A carbon rod of 2 mm carries a quadcopter's wall gripper and slides up through a guide tube. This part sits on the rod's lower end, where it holds the return spring and ends the travel. The spring is wound from 0.4 mm wire, 5.4 mm inside and 6.2 mm outside, and surrounds the guide tube, which is 4.6 mm outside with a 2.1 mm bore. At rest the tube's end is 18 mm above the rod's end, and the rod must stop after rising 15 mm. The stop then carries up to 10 N. Ten a year are needed, as light as is practical.

The part has to push the spring and still enter it to meet the tube, which makes it a flange with a sleeve. The flange is 6.5 x 1 mm and covers the spring's 6.2 mm. The sleeve is 4.6 mm across, like the tube, and leaves 0.4 mm all round inside the spring.

It is 3 mm high in all, which gives the 15 mm of travel from 18 mm. The same 3 mm is the length of the bond to the rod: 10 N over pi x 2 x 3 = 19 mm² is 0.5 MPa, light work for epoxy. The bore is 2.05 mm, for a thin glue line.

I turn it from 7075 aluminium bar in one set-up. That keeps bore and stop face square to each other, and the part stays light.

CAD program (CadQuery, mm):

```python
"""Spring seat."""

import cadquery as cq

REBOUND_ROD_D = 2
GUIDE_TUBE_D = 4.6  # it hangs inside the rebound spring
SEAT = (6.5, 1, GUIDE_TUBE_D, 3)  # flange, its thickness, sleeve, height
ROD_SOCKET = REBOUND_ROD_D + 0.05

flange, thick, sleeve, height = SEAT

result = (
    cq.Workplane("XY")
    .circle(flange / 2)
    .extrude(thick)
    .union(cq.Workplane("XY").circle(sleeve / 2).extrude(height).faces(">Z").edges().chamfer(0.2))
    .cut(cq.Workplane("XY").circle(ROD_SOCKET / 2).extrude(height))
)
```
